- Keeps a gear from sliding off its shaft, under an M8 screw in the shaft's end. There are two such places in each machine.
- First place: bore 22, with a keyway that reaches 13.8 from the axis. The tooth roots are 41 across.
- Second place: bore 25, keyway to 15.8, roots at 55.
- In both, the gear's end face stands 1 beyond the shaft's end. The key has round ends and lies in a closed seat in the shaft, which stops 4 short of that end, so it can't creep out.
- Both gears have straight teeth, so they push along the shaft only through vibration and their own weight.
- Grease and oil; 600 a year, one piece for both places.

A stock M8 washer won't do: the large series is 24 across and would drop into the 25 bore, and the extra large, at 28, would catch only about 1 of the gear's face. So I cut a disc of my own.

The keys are held by their own seats, so the disc has only the gears to catch. The larger keyway reaches 15.8 from the axis. At 32 across the disc covers all but its outer corners and catches about 3 of the gear's face elsewhere. It also stays well inside the smaller gear's roots at 41, clear of the teeth. The hole is 9, for the M8 screw.

It is 3.04 thick DC01 sheet, laser-cut and zinc-plated. On the 25 bore it rests on a ring about 3 wide and bridges the 1 mm gap to the shaft. Full M8 preload would dish it into that gap. The screw only has to retain the gear, so it is tightened lightly and secured with threadlocker.

CAD program (CadQuery, mm):

```python
"""Gear washer."""

import cadquery as cq

THICK_SHEET = 3.04
GEAR_WASHER = (9, 32, THICK_SHEET)


def make_washer(inside, outside, thickness):
    return (
        cq.Workplane("XY")
        .circle(outside / 2)
        .circle(inside / 2)
        .extrude(thickness)
    )


result = make_washer(*GEAR_WASHER)
```
